When a warehouse vehicle backs onto its dock, two sprung pins must find two contacts and pass 20 A at 48 V. Design the contact; 300 are needed each year.

- The contacts sit side by side on an insulating block with a face of 120 × 56 mm, their centres 32 mm either side of its middle. The block will be cut to suit them.
- The pins are 12 mm across and may land up to 10 mm off centre in any direction.
- A pin must never bridge the two contacts.
- Behind each centre stands an 8 mm brass spacer that takes the current on to the cable. An M5 screw runs through it.
- Pins slide over the face at every docking, so nothing may stand proud of it.

A 12 mm pin that can miss by 10 mm needs a target of 32 mm. I make the plate 42 × 40 mm, which leaves at least 4 mm beyond that. The gap between the two plates is then 64 - 42 = 22 mm, and a 12 mm pin can't bridge it.

Copper, 4 mm thick, is cut by laser with 5 mm corners. The thickness is there for wear and for the screw's thread, since 20 A hardly warms such a section. It also lets the plate sit partly sunk in the block and still stand out toward the pins.

One M5 screw in the middle pulls the plate onto the brass spacer, so the joint that carries the current is the clamped one. It comes from behind, through the spacer, into a thread right through the plate, and ends 1 mm below the face. With a countersunk screw from the front, a 12 mm pin that lands true would sit on 11.2 mm of steel head, with only a 0.4 mm rim of copper round it, and as the copper wears the head would stand proud. Round the 5 mm thread the same pin has a 3.5 mm rim of copper, and 1 mm can wear away before the screw comes level with the face.

Of the designer of the fasteners I ask an M5 × 25 socket screw for each plate, with three 1 mm washers under its head and no nut. Less the washers, 1 mm of cable lug and 18 mm of spacer, 25 - 3 - 1 - 18 = 3 mm of it is left to hold in the plate. Copper is soft, so the screw is tightened to 2 N m only. The plates are tumbled after the thread is cut, so no burr catches a pin.

CAD program (CadQuery, mm):

```python
"""Charge contact."""

import cadquery as cq

CONTACT = (42, 40, 4)
CONTACT_R = 5
CONTACT_THREAD = 5  # M5, drawn at its full diameter


def make_charge_contact():
    """Its screw comes from behind and ends 1 mm below the face."""
    return (
        cq.Workplane("XY")
        .box(*CONTACT, centered=(True, True, False))
        .edges("|Z")
        .fillet(CONTACT_R)
        .faces(">Z")
        .workplane(origin=(0, 0, 0))
        .hole(CONTACT_THREAD)
    )


result = make_charge_contact()
```
